- Covers a valve's neck and setting until an actuator is fitted, and carries the hand knob. It is screwed on and off by hand or spanner.
- Datum: the ledge round the neck on which it seats, 31 mm in diameter; heights upwards.
- Neck: M30 x 1.5 male, ending at 6.8 mm.
- Knob: an M26 x 1.5 male band, 4 mm long, with a tapered grip above it that starts at 24.1 mm. The band's lower face moves from 12.7 mm (open) to 8.7 mm (shut). The knob goes in from below, must stop at the open position and must not come out upwards.
- Fingers need the grip free from 20 mm up.
- Load: when shut, the valve's stem pushes the knob up with about 120 N.
- Plant rooms, neck at up to 120 °C.
- 50,000 a year.

One moulding has to join two threads and hold the knob captive. PA6-GF30 bears the warm neck and the small load, and a mould pays at 50,000 a year.

The M30 thread runs up to 6.8 mm, so the nut seats on the ledge and not on the neck's rim. The M26 thread runs from 9.3 to 16.7 mm, and 3.4 mm of the knob's band is still engaged when it is fully down. Both threads have a 1.5 mm pitch, so one core can unscrew from both.

Above them a lip with a 24.5 mm bore lets the grip through and overlaps the 26 mm band by 0.75 mm. It is the knob's upper stop. The top ends at 18 mm, clear of the fingers.

Outside, the skirt is 33.2 mm, a 1.6 mm wall round the M30 thread. Six flats of about 29.6 mm take a spanner and lean 1 degree for draft.

The model, in FreeCAD:

```python
"""Cap nut."""

import FreeCAD as App
import Part
from FreeCAD import Vector

ACTUATOR_M = (30, 1.5)
KNOB_M = (26, 1.5)
CAP_Z = 58.7
NECK_Z = 65.5
SKIRT_D, SKIRT_H, NUT_D, NUT_H, NUT_ROUND, NUT_AF, FLATS_H = 33.2, 6.8, 31.4, 18, 5.5, 29.6, 9
KNOB_D = 24.1
KNOB_Z = 71.4
BAND_H = 4
NUT_STEP_H = 9.3

NUT_THREAD_H, LIP_H = NECK_Z - CAP_Z, KNOB_Z + BAND_H - CAP_Z
NUT_HOLE = [(ACTUATOR_M[0], 0), (ACTUATOR_M[0], NUT_THREAD_H), (ACTUATOR_M[0] - 2, NUT_THREAD_H + 0.6), (ACTUATOR_M[0] - 2, NUT_STEP_H - 1), (KNOB_M[0], NUT_STEP_H),
            (KNOB_M[0], LIP_H), (KNOB_D + 0.4, LIP_H), (KNOB_D + 0.4, NUT_H)]

# Half section in the XZ plane: top rim, down the hole, up the outside
top = Vector(KNOB_D / 2 + 0.7, 0, NUT_H)
hole = [Vector(d / 2, 0, z) for d, z in reversed(NUT_HOLE)]
side = [Vector(SKIRT_D / 2, 0, 0), Vector(SKIRT_D / 2 - 0.1, 0, SKIRT_H), Vector(NUT_D / 2 + 0.1, 0, SKIRT_H + 1.2), Vector(NUT_D / 2, 0, NUT_H - NUT_ROUND)]
outline = Part.makePolygon([top] + hole + side)

# The round at the top runs on tangent to the side
start = side[-1]
chord = top - start
tangent = (start - side[-2]).normalize()
bisector = tangent + chord * (1 / chord.Length)
middle = start + bisector * (chord.Length / bisector.dot(bisector))
rounding = Part.Arc(start, middle, top).toShape()

section = Part.Face(Part.Wire(outline.Edges + [rounding]))
nut = section.revolve(Vector(0, 0, 0), Vector(0, 0, 1), 360)

# Six flats, leaning in by 1 degree
flat = Part.makeBox(3, NUT_AF / 2, NUT_H, Vector(0, -NUT_AF / 4, 0))
flat.rotate(Vector(0, 0, 0), Vector(0, 1, 0), -1)
flat.translate(Vector(NUT_AF / 2 + 0.1, 0, FLATS_H))
for i in range(6):
    nut = nut.cut(flat.rotated(Vector(0, 0, 0), Vector(0, 0, 1), 30 + 60 * i))

result = nut
Part.show(result)
```
